At each end of a ball nut, 3 mm balls moving at about 1 m/s must be lifted out of the screw's groove and turned back into a 3.4 mm hole parallel to the screw. With the screw's axis as datum, the balls leave a 15.5 mm circle 7.75 mm above it, heading sideways at an 11.6 degree helix angle, and the hole lies 11.07 mm to that side at the same height; the groove's root is at 6.2 mm radius and the nut's bore is 16 mm. The part sits in a pocket of the steel block, 19 mm wide and 6.5 mm high with round ends, its middle 6.2 mm above the axis and 6.25 mm to that side, which runs from 4 mm before the pick-up point to the block's end 19 mm past it; 10,000 a year.

Balls will rub along this piece for its whole life in grease, so it is acetal, which slides well, and it is injection moulded. A closed curved tunnel couldn't be moulded in one shot. The 3.4 mm ball way is therefore open on its outer side, and the pocket's wall closes it.

The way starts along the helix's own tangent, so the balls leave the groove without a kink, then bends on a 4 mm radius into the return hole. A tongue 1 mm wide reaches into the screw's groove to lift them. Its tip stays 0.4 mm off the root, so it never rubs on the screw.

The outside has 0.1 mm of play in the pocket and ends flush with the block. A hollow beside the way takes out the thickest part, so that the piece sinks less as it cools. About 4 mm still stands between the hollow and the bore and 5 mm outside the bend, against 1.5 to 2 mm round the hollow, so it can sink there. That draws the faces back from the balls and the steel, and takes no room from either.

The model, in FreeCAD:

```python
"""Nut return. The screw's axis is y; the balls leave the helix at z = PITCH_R and run toward +x."""

import math
import FreeCAD as App
import Part
from FreeCAD import Vector

EDGE = 0.5
PITCH_R = 7.75
LEAD = 10
NUT_WAY_D, NUT_TURNS, PICKUP_ANGLE, RETURN_BEND_R = 3.4, 4, 55, 4  # the angle is about the screw's axis, from where the balls leave the helix to the return hole
BLOCK_L = 75
NUT_BORE_D = 16
POCKET_W, POCKET_L, POCKET_UNDER, RETURN_PLAY = 6.5, 12.5, 4, 0.1  # seat of a nut return
TONGUE_W, TONGUE_DEEP, TONGUE_TIP, TONGUE_ANGLE, TONGUE_FLARE = 1, 1.15, 3.2, 60, 60  # lifts the balls out of the screw's groove
CAP_WALL = 2
RIB_T = 1.5
DRAFT = 1
LEAD_ANGLE = math.atan(LEAD / (2 * math.pi * PITCH_R))
PICKUP_Y = LEAD * (NUT_TURNS / 2 - PICKUP_ANGLE / 360)
PICKUP_RUN = PITCH_R * math.tan(math.radians(PICKUP_ANGLE))  # along the tangent to the nut's return hole
PICKUP_STRAIGHT = (PICKUP_RUN - RETURN_BEND_R * (1 + math.sin(LEAD_ANGLE))) / math.cos(LEAD_ANGLE)
POCKET_Y = PICKUP_Y - POCKET_UNDER
POCKET_R = PITCH_R + NUT_WAY_D / 2 - POCKET_W / 2  # the pocket's middle line, from the screw's axis


def across(y):
    """The plane across the screw at y; its sketch coordinates are x and z, and it faces -y."""
    return App.Placement(Vector(0, y, 0), App.Rotation(Vector(1, 0, 0), 90))


def pocket_outline(play=0):
    """A nut return's section: x along the balls' tangent, y outward from the screw's axis."""
    r = POCKET_W / 2 - play
    low, high = POCKET_R - r, POCKET_R + r
    return Part.Face(Part.Wire([
        Part.makeLine(Vector(0, low, 0), Vector(POCKET_L, low, 0)),
        Part.Arc(Vector(POCKET_L, low, 0), Vector(POCKET_L + r, POCKET_R, 0), Vector(POCKET_L, high, 0)).toShape(),
        Part.makeLine(Vector(POCKET_L, high, 0), Vector(0, high, 0)),
        Part.Arc(Vector(0, high, 0), Vector(-r, POCKET_R, 0), Vector(0, low, 0)).toShape(),
    ]))


def return_path(before=0, past=0):
    """The balls' way through a nut return: off the helix along its tangent, and round into the return hole."""
    heading = Vector(math.cos(LEAD_ANGLE), math.sin(LEAD_ANGLE), 0)
    origin = Vector(0, 0, PITCH_R)
    start = origin - heading * before
    bend_start = origin + heading * PICKUP_STRAIGHT
    centre = bend_start + Vector(heading.y, -heading.x, 0) * RETURN_BEND_R
    half = (math.pi / 2 + LEAD_ANGLE) / 2
    bend_middle = centre + Vector(math.cos(half), math.sin(half), 0) * RETURN_BEND_R
    bend_end = centre + Vector(RETURN_BEND_R, 0, 0)
    return Part.Wire([
        Part.makeLine(start, bend_start),
        Part.Arc(bend_start, bend_middle, bend_end).toShape(),
        Part.makeLine(bend_end, Vector(PICKUP_RUN, -POCKET_UNDER - past, PITCH_R)),
    ])


def rounded_rectangle(x0, y0, x1, y1, z, r):
    """A wire at height z, from corner to corner, with corners of radius r."""
    up = Vector(0, 0, 1)
    return Part.Wire([
        Part.makeLine(Vector(x0 + r, y0, z), Vector(x1 - r, y0, z)),
        Part.makeCircle(r, Vector(x1 - r, y0 + r, z), up, 270, 360),
        Part.makeLine(Vector(x1, y0 + r, z), Vector(x1, y1 - r, z)),
        Part.makeCircle(r, Vector(x1 - r, y1 - r, z), up, 0, 90),
        Part.makeLine(Vector(x1 - r, y1, z), Vector(x0 + r, y1, z)),
        Part.makeCircle(r, Vector(x0 + r, y1 - r, z), up, 90, 180),
        Part.makeLine(Vector(x0, y1 - r, z), Vector(x0, y0 + r, z)),
        Part.makeCircle(r, Vector(x0 + r, y0 + r, z), up, 180, 270),
    ])


def return_hollows():
    """What is sunk into a nut return from its outer side: the ball way, and a hollow that takes out the thickest part."""
    path, length = return_path(before=POCKET_W, past=1), BLOCK_L / 2 - PICKUP_Y
    start = path.Vertexes[0].Point
    side = Vector(-math.sin(LEAD_ANGLE), math.cos(LEAD_ANGLE), 0) * (NUT_WAY_D / 2)
    top = Vector(0, 0, NUT_WAY_D)
    section = Part.Wire([
        Part.Arc(start + side, start - top * 0.5, start - side).toShape(),
        Part.makeLine(start - side, start - side + top),
        Part.makeLine(start - side + top, start + side + top),
        Part.makeLine(start + side + top, start + side),
    ])
    way = path.makePipeShell([section], True, False)

    x0, x1 = PICKUP_RUN - (POCKET_W - RIB_T) / 2, PICKUP_RUN + (POCKET_W - RIB_T) / 2
    y0, y1 = NUT_WAY_D + RIB_T, length - RIB_T
    z = POCKET_R - POCKET_W / 2 + CAP_WALL
    grow = POCKET_W * math.tan(math.radians(DRAFT))
    hollow = Part.makeLoft([
        rounded_rectangle(x0, y0, x1, y1, z, 1),
        rounded_rectangle(x0 - grow, y0 - grow, x1 + grow, y1 + grow, z + POCKET_W, 1 + grow),
    ], True, True)
    return way.fuse(hollow)


def pickup_tongue():
    """A rib about z that rides in the screw's groove without touching it; the ball way cuts it to a wedge."""
    tip, root = PITCH_R - TONGUE_DEEP, NUT_BORE_D / 2 + EDGE
    flare = (root - tip) / math.tan(math.radians(TONGUE_FLARE))
    path = Part.makeHelix(LEAD, LEAD * TONGUE_ANGLE / 360, PITCH_R)
    section = Part.makePolygon([
        Vector(tip, 0, TONGUE_W / 2),
        Vector(tip, 0, -TONGUE_W / 2),
        Vector(root, 0, -TONGUE_W / 2 - flare),
        Vector(root, 0, TONGUE_W / 2 + flare),
        Vector(tip, 0, TONGUE_W / 2),
    ])
    tongue = Part.Wire(path.Edges).makePipeShell([section], True, True)
    return tongue.common(Part.makeBox(2 * root, root, 2 * LEAD, Vector(0, TONGUE_TIP, -LEAD)))


outline, hollows, tongue = pocket_outline(RETURN_PLAY), return_hollows(), pickup_tongue()
seat = across(RETURN_PLAY - POCKET_UNDER)
piece_l = BLOCK_L / 2 - POCKET_Y - RETURN_PLAY
outline.Placement = seat
piece = outline.extrude(Vector(0, piece_l, 0))
piece = piece.cut(Part.makeCylinder(NUT_BORE_D / 2, piece_l, seat.Base, Vector(0, 1, 0)))
# the tongue's z becomes the screw's axis, and its x points outward
tongue.Placement = App.Placement(Vector(0, 0, 0), App.Rotation(Vector(0, 0, 1), Vector(1, 0, 0), Vector(0, 1, 0), "ZXY"))
piece = piece.fuse(tongue).removeSplitter()
piece = piece.cut(hollows).removeSplitter()

result = piece
Part.show(result)
```
